On a seafloor lander, two recovery beacons are clamped side by side to one leg of the lifting frame, and this piece joins the clamps to the leg. Heights are from the lander's lower edge. The leg is a 12 mm stainless rod, upright as far as 598 mm, where it starts to bend inward.

Each of the two clamps, 61 mm deep, is held by a single M6 x 70 bolt with a 1.6 mm washer, at 580 and 642 mm. A 25 mm stainless tube for a flag stands on the inner side, in line with the leg's outer edge, from 640 mm up, and needs a fixing too. Someone may push a beacon sideways with 150 N at its top, 1,015 mm up. The piece sees seawater and deck handling. 25 a year.

Because the leg bends away at 598 mm, the upper clamp has nothing behind it. A straight flat bar, welded to the leg's outer side, carries on upward.

The bar is 25 x 10 mm and 200 mm long, from 510 to 710 mm. That gives 88 mm of weld on the upright part of the leg and 70 mm along the flag's tube.

A 150 N push outward at the top loads the upper clamp with 150 × (1,015 − 580) / 62 = 1,050 N. It acts 44 mm above the end of the weld, so the bar sees 46 N m, or 111 MPa over its 10 mm thickness. That is about half of annealed 316's yield, which matters beside a weld.

The clamp bolts reach 70 − 61 − 1.6 = 7.4 mm into two M6 holes tapped through the bar, so no nuts are needed behind it. 316 welds to the leg and stands seawater. Sawing, drilling and tapping is all the work.

The part in build123d (millimetres):

```python
"""Beacon mast. Its lower end is at z = 0, 510 mm above the lander's lower edge; +y points outward, to the clamps."""

from build123d import *

MAST_W, MAST_T, MAST_Z = 25, 10, (510, 710)
BEACON_CLAMP_Z = (580, 642)
Y = Vector(0, 1, 0)
Z = Vector(0, 0, 1)
UP = (Align.CENTER, Align.CENTER, Align.MIN)


def at(point, z_dir=Z, x_dir=None):
    return Plane(origin=point, x_dir=x_dir, z_dir=z_dir).location


def through(points, d):
    with Locations(*points):
        Hole(d / 2)


MAST_HOLES = [at((0, MAST_T / 2, z - MAST_Z[0]), Y) for z in BEACON_CLAMP_Z]

with BuildPart() as mast:
    Box(MAST_W, MAST_T, MAST_Z[1] - MAST_Z[0], align=UP)
    through(MAST_HOLES, 6)

result = mast.part
```
